A high-vacuum pump hangs from its chamber by this outer shell, which also clamps the stack of stator rings inside. Measured up from its lower rim, the chamber face is at 93 mm: a VG100 flange 185 mm across, with eight 12 mm holes on 160 mm from 22.5° and a seal groove 120 to 130 mm across, 3 mm deep. The rings are 111.9 mm across and 105.4 mm in bore, and their top is at 83.4 mm. Rotor blades 104 mm across reach 83 mm. Below, a 111.9 mm spigot with an O-ring enters 6.5 mm, and eight M3 screws on 122 mm, from 0°, pull the casing down with 8 kN in all. An inlet screen 103 mm across may be fitted. Outside is 1 bar; the shop has no face-grooving lathe tool. The yearly need is 1,000.

The wide flange on a thin tube suits a forged 6061-T6 blank, which is then turned, milled and tapped. The 112 mm bore and the shoulder at 83.4 mm are cut in one chucking, because together they centre and squeeze the rings.

The wall is 2 mm thick over most of its upper length. The screws' 8 kN acts on π(58² − 56²) = 716 mm², or 11 MPa, and air pressure adds only 0.1 × 58 / 2 = 3 MPa. The rim thickens to 9 mm to take the M3 threads.

Above the shoulder, the bore narrows from 105.4 to 101 mm in a short funnel, so gas reaches the blade tips. The screen gets a seat 3 mm deep. The seal groove is milled for want of a face-grooving tool, and polished along its length so that no tool mark crosses the seal.

The model, in build123d:

```python
"""Casing."""

from collections import namedtuple
from itertools import accumulate
from math import cos, radians, sin
from build123d import *

G18 = 9.728  # G1/8 pipe thread
PITCH = {2: 0.4, 3: 0.5, 4: 0.7, 5: 0.8, 6: 1, 8: 0.75, G18: 0.907}
CORE = {2: 1.6, 3: 2.5, 4: 3.3, 5: 4.2, 6: 5, 8: 7.2, G18: 8.8}
FINE_EDGE = 0.3
EDGE = 0.5
LEAD_IN = 0.8
BODY_R = 65
COVER_H = 18
BASE_H = 56
TAP_DEPTH = {"joint": 8, "cover": 9, "socket": 6.5, "outlet": 8.5, "port": 11, "floor": 10, "retainer": 6.5, "rotor": 9, "trim": 6}
MIDDLE_H = 33
RIM_BOLT_R = 61
CASING_H, RIM_H, WAIST_R, WAIST_H, TUBE_R, RIM_FILLET = 93, 15, 59.5, 39.5, 58, 2
FLANGE_R, FLANGE_T, INLET_R, INLET_BOLT_R, INLET_HOLE = 92.5, 14, 50.5, 80, 12
VG_GROOVE, VG_DEPTH = (60, 65), 3
SCREEN_R, SCREEN_DEPTH = 51.5, 3  # seat of the optional inlet screen
STACK_R, FUNNEL = 56, (1, 4)  # the inlet widens to the blade tips between these heights over the stack
Row = namedtuple("Row", "height root count angle")
ROWS = [Row(3, 40, 30, 20)] * 5 + [Row(4, 36, 24, 25), Row(5, 22, 20, 30), Row(6, 22, 24, 40)]
BLADE_GAP = 1
DRUM_H = 38
Stator = namedtuple("Stator", "height bore root vanes angle sheet web step")  # vanes in one half; step: of the ring under it
LOWER_STATOR, LOWER_STATORS = Stator(3, 37, 39.5, 18, 20, 0.5, 1.2, 54.8), 5
UPPER_STATOR, UPPER_STATORS = Stator(7.5, 23, 25, 12, 35, 0.8, 1.5, 55.1), 2  # no lower spacer goes over this step
SPACER_BORE_R = 52.7
STATOR_SEAT = 0.4
STATORS = [LOWER_STATOR] * LOWER_STATORS + [UPPER_STATOR] * UPPER_STATORS
ROW_Z = list(accumulate((row.height + stator.height + 2 * BLADE_GAP for row, stator in zip(ROWS, STATORS)), initial=DRUM_H))
BASE_Z = COVER_H
MIDDLE_Z = BASE_Z + BASE_H
CASING_Z = MIDDLE_Z + MIDDLE_H
ROTOR_Z = MIDDLE_Z + 4
STATOR_Z = [ROTOR_Z + z + row.height + BLADE_GAP for z, row in zip(ROW_Z, ROWS[:-1])]
STACK_TOP_Z = 2 * STATOR_Z[-1] - STATOR_Z[-2] + STATOR_SEAT


def polar(r, angle, z=0):
    return (r * cos(radians(angle)), r * sin(radians(angle)), z)


def bolt_circle(r, count, z, start=0, facing=1):
    """Mouths of evenly spaced holes that face up (1) or down (-1)."""
    return [Plane(polar(r, start + 360 * k / count, z), z_dir=(0, 0, facing)).location for k in range(count)]


RIM_TAPS = bolt_circle(RIM_BOLT_R, 8, 0, 0, -1)
INLET_HOLES = bolt_circle(INLET_BOLT_R, 8, CASING_H, 22.5)
CUT = Mode.SUBTRACT


def revolved(*points, mode=Mode.ADD):
    with BuildSketch(Plane.XZ) as profile:
        Polygon(*points, align=None)
    revolve(profile.sketch, Axis.Z, mode=mode)


def ring(inner, outer, low, high, mode=Mode.ADD):
    revolved((inner, low), (outer, low), (outer, high), (inner, high), mode=mode)


def circles(body, *places):
    """The round edges at these (radius, height)."""
    return [e for e in body.edges().filter_by(GeomType.CIRCLE)
            if any(abs(e.radius - r) + (e.arc_center - (0, 0, z)).length < 1e-4 for r, z in places)]


def holes(mouths, d, depth, above=0):
    with Locations(*[mouth * Pos(0, 0, (above - depth) / 2) for mouth in mouths]):
        Cylinder(d / 2, depth + above, mode=CUT)


def drilled_depth(size, depth):
    return depth + 2 * PITCH[size]


def tapped(mouths, size, depth, drilled=None):
    holes(mouths, size, depth)
    holes(mouths, CORE[size], drilled or drilled_depth(size, depth))


under, shoulder = CASING_H - FLANGE_T, STACK_TOP_Z - CASING_Z
with BuildPart() as body:
    revolved((STACK_R, 0), (BODY_R, 0), (BODY_R, RIM_H), (WAIST_R, RIM_H), (WAIST_R, WAIST_H),
             (TUBE_R, WAIST_H + WAIST_R - TUBE_R), (TUBE_R, under), (FLANGE_R, under), (FLANGE_R, CASING_H),
             (INLET_R, CASING_H), (INLET_R, shoulder + FUNNEL[1]), (SPACER_BORE_R, shoulder + FUNNEL[0]),
             (SPACER_BORE_R, shoulder), (STACK_R, shoulder))
    fillet(circles(body, (WAIST_R, RIM_H), (TUBE_R, under)), RIM_FILLET)
    chamfer(circles(body, (FLANGE_R, under), (FLANGE_R, CASING_H), (BODY_R, RIM_H)), EDGE)
    chamfer(circles(body, (STACK_R, 0)), LEAD_IN)
    ring(0, SCREEN_R, CASING_H - SCREEN_DEPTH, CASING_H, CUT)
    chamfer(circles(body, (SCREEN_R, CASING_H)), FINE_EDGE)
    ring(*VG_GROOVE, CASING_H - VG_DEPTH, CASING_H, CUT)
    holes(INLET_HOLES, INLET_HOLE, FLANGE_T)
    tapped(RIM_TAPS, 3, TAP_DEPTH["joint"])

result = body.part
```
